Five axes of our robot find zero with a small gauge cartridge, and this is its body. It guides a steel pin, 3.92 mm thick, with a collar of 6.6 mm. A coil spring, 6 mm outside and 11.5 mm long when fitted, lifts the pin by that collar.

The body mounts in aluminium parts with at least 13 mm of metal to tap. On its outer end goes either a dust cap or a dial gauge, both with an M12 thread of normal pitch. The cap is 18 mm across and must tighten against something solid. At one axis there is only a 20 mm round space to work in. The cap comes off often, and the body must not unscrew with it. 2,000 a year.

A pin guide with a thread at each end is lathe work, and 2,000 a year in 11SMnPb30 runs quickly.

The inner end is an M10 thread, 12 mm long with its undercut, so it fits every seat. Through it runs a 4 mm bore, which guides the pin with 0.08 mm of play. From 2 mm above the seat the bore widens to 7 mm. The step carries the spring, and the wider part clears the collar.

In the middle sits a hexagon, 13 mm across flats and 5 mm high. A socket reaches it within the 20 mm space, so the body can be drawn much tighter than the cap, and it stays put when the cap is undone. The hexagon's top is the face that the cap tightens on.

Above it, an undercut and 8 mm of M12 thread take the cap or the dial gauge. The thinnest wall, at that undercut, is 1.2 mm.

CAD program (build123d, mm):

```python
"""Gauge holder."""

import math
from build123d import *

def polar(r, angle, about=(0, 0)):
    return about[0] + r * math.cos(math.radians(angle)), about[1] + r * math.sin(math.radians(angle))


def ring(r, count, first=0):
    return [polar(r, first + 360 * k / count) for k in range(count)]


def outline(corners, on=Plane.XY):
    """A face through corners (x, y) or (x, y, radius)."""
    runs = []
    for before, corner, after in zip([corners[-1], *corners], corners, [*corners[1:], corners[0]]):
        p = Vector(corner[:2])
        if len(corner) == 2:
            runs.append((p,))
            continue
        u, v = (Vector(before[:2]) - p).normalized(), (Vector(after[:2]) - p).normalized()
        half, r = math.acos(u.dot(v)) / 2, corner[2]
        runs.append((p + u * (r / math.tan(half)), p + (u + v).normalized() * (r / math.sin(half) - r), p + v * (r / math.tan(half))))
    edges = []
    for run, following in zip(runs, [*runs[1:], runs[0]]):
        edges += [Edge.make_three_point_arc(*run)] if len(run) == 3 else []
        edges += [Edge.make_line(run[-1], following[0])] if (run[-1] - following[0]).length > 1e-6 else []
    return face_of(edges, on)


def face_of(edges, on=Plane.XY):
    face = Face(Wire(edges))
    return on * (face if face.normal_at().Z > 0 else -face)


def spin(profile, on=Plane.XY, mode=Mode.ADD):
    """Revolves a half section (r, z) about the normal of a plane."""
    revolve(outline(profile, Plane(on.origin, on.x_dir, -on.y_dir)), Axis(on.origin, on.z_dir), mode=mode)


GAUGE_HEX, GAUGE_HEX_H = 13, 5  # for a socket of 13, ISO 272; the cap tightens on its top
GAUGE_HOLDER = [(2, -12), (4.2, -12), (5, -11.2), (5, -3), (3.8, -3), (3.8, 0), (8, 0), (8, GAUGE_HEX_H), (4.7, GAUGE_HEX_H), (4.7, 8), (6, 8), (6, 15), (5, 16), (3.5, 16), (3.5, 2), (2, 2)]


def hexagon(across, z):
    return outline(ring(across / math.sqrt(3), 6), Plane.XY.offset(z))


with BuildPart() as holder:
    spin(GAUGE_HOLDER)
    extrude(hexagon(GAUGE_HEX, 0), 20, both=True, mode=Mode.INTERSECT)

result = holder.part
```
